A cylinder that leans a grader's front wheels pushes with 80 kN and pulls with 60. Its inner end hangs on a 40 mm pin between two lugs, and this is the rear one. 300 a year.

Datum: the axle's middle, and the line through its wheel-end pins. The cylinder's pin is 197 mm out and 263 mm up. The lug's front face lies 19 mm behind the cylinder's centre plane. Below is the top edge of a 25.4 mm beam plate, 23 to 49 mm behind that plane; the edge is 198 mm up at 75 mm out and falls 8° outward.

The cylinder's 90 mm body starts 54 mm outward of the pin and is wider than the gap between the lugs. A 65 mm collar will be welded round the pin on the rear face. The frame's stop pad meets the lug's top when the axle rocks; that load is still to be measured.

Half of the 80 kN comes to this lug, pushing along the beam, so I make it a plate that lies in the line of the force. It is 15.9 mm S355, plasma cut, with the 40 mm pin hole bored.

The foot runs from 107 to 300 mm out and follows the beam's 8° slope. The plate overhangs the beam's edge by 4 mm in front, which leaves 14 mm behind for the fillet weld.

Bending is worst 48 mm below the pin, where the plate is 112 mm wide. There 40 kN gives 1.9 kN m over 33 cm³, or 58 MPa. In the hole the pin bears 63 MPa.

Beside the cylinder's body the outer edge stays within 50 mm of the pin. At least 20 mm of plate remains round the hole, so the collar has room for its weld. The top rises to 327 mm for the frame's pad.

CAD program (OpenSCAD, mm):

```openscad
// Rear lug.

$fn = 96;

T16 = 15.88;
CROWN_Y = 75;
CROWN_Z = 198;
TOP_SLOPE = 8;
POST_FOOT = [107, 300];
POST_EDGE = [[135, 215, 15], [153, 328, 3], [238, 292, 60], [250, 188, 20]];  // x, y, radius
BASE_PIN_Y = 197;
LINK_Z = 263;
LINK_D = 40;

ARC_STEPS = 24;
eps = 0.01;

function top(y) = [y, CROWN_Z - (abs(y) - CROWN_Y) * tan(TOP_SLOPE)];

function unit(v) = v / norm(v);

// Points of the arc that rounds corner p, coming from a and going to b
function fillet(a, p, b, radius) =
    let (
        u = unit(a - p),
        v = unit(b - p),
        half = acos(u * v) / 2,
        centre = p + unit(u + v) * radius / sin(half),
        start = p + u * radius / tan(half) - centre,
        from = atan2(start[1], start[0]),
        turn = sign(u[1] * v[0] - u[0] * v[1]) * (180 - 2 * half)
    )
    [for (i = [0 : ARC_STEPS])
        let (angle = from + turn * i / ARC_STEPS)
        centre + radius * [cos(angle), sin(angle)]];

module make_post() {
    inner = top(POST_FOOT[0]);
    outer = top(POST_FOOT[1]);
    corners = [for (i = [len(POST_EDGE) - 1 : -1 : 0]) [POST_EDGE[i][0], POST_EDGE[i][1]]];
    radii = [for (i = [len(POST_EDGE) - 1 : -1 : 0]) POST_EDGE[i][2]];
    path = concat([outer + [0, 6]], corners, [inner + [0, 6]]);

    linear_extrude(height = T16, center = true)
        polygon(concat(
            [outer, outer + [0, 6]],
            [for (i = [0 : len(corners) - 1])
                each fillet(path[i], path[i + 1], path[i + 2], radii[i])],
            [inner + [0, 6], inner]
        ));
}

module lug() {
    difference() {
        make_post();
        translate([BASE_PIN_Y, LINK_Z, 0])
            cylinder(d = LINK_D, h = T16 + 2 * eps, center = true);
    }
}

lug();
```
